Extruded tubes never come out quite the same, and our lifting column's bearing pads must run with almost no play. I'd like a packing piece to go between each plastic pad and the tube that carries it.

The pad's back is 89 x 25 mm with R3 corners, cored out between narrow ribs. Datum is midway between its two 6.1 mm pegs, which stand at x = ±26 and pass through the packing into the tube. The pad reaches from 7 mm below to 18 mm above them. Nominal space is 0.5 mm, but it varies from 0.1 to 0.9. Up to 2300 N presses on it, with grease and dust around. The fitter chooses the thickness by hand at assembly; 2400 pieces a year.

The thickness has to be chosen piece by piece, so the part must be a plain flat blank that can be cut from any gauge. Stainless 304 shim sheet is sold in fine steps, doesn't rust against the aluminium tube indoors, and doesn't creep under load as a plastic packing would. The nominal piece is 0.5 mm.

It covers the pad's whole back, 89 x 25 mm with the same R3 corners. The pad bears only on its ribs and rim, and a smaller shim would leave some of them unsupported.

Two 6.4 mm holes are 0.3 mm wider than the pegs, so the shim drops on freely and then can't slip out.

A laser cuts every thickness from the same outline, with no die to set. The sheet is too limp for the tumbler, so the burr is brushed off at the bench. A burr left on would add to the very thickness being measured.

The model, in FreeCAD:

```python
"""Slider shim."""

import FreeCAD as App
import Part
from FreeCAD import Vector

BOTH = (-1, 1)
SLIDER = (89, 25)
PEG_Y = 26
PEG_Z = 8
PEG_D = 6
SHIM_T = 0.5  # behind each slider, picked from 0.1 to 0.9 to suit the two tubes


def drilled(shape, places, d, depth):
    return shape.cut([Part.makeCylinder(d / 2, depth, Vector(x, y, z - depth)) for x, y, z in places])


def block(length, width, z0, z1, radius, at=(0, 0)):
    """A block with rounded upright edges."""
    box = Part.makeBox(length, width, z1 - z0, Vector(at[0] - length / 2, at[1] - width / 2, z0))
    upright = [e for e in box.Edges if abs(e.Vertexes[0].Z - e.Vertexes[1].Z) > 1e-6]
    return box.makeFillet(radius, upright)


shim = block(*SLIDER, 0, SHIM_T, 3, at=(0, SLIDER[1] / 2 - PEG_Z + 1))
shim = drilled(shim, [(PEG_Y * j, 0, SHIM_T) for j in BOTH], PEG_D + 0.4, SHIM_T)

result = shim
Part.show(result)
```
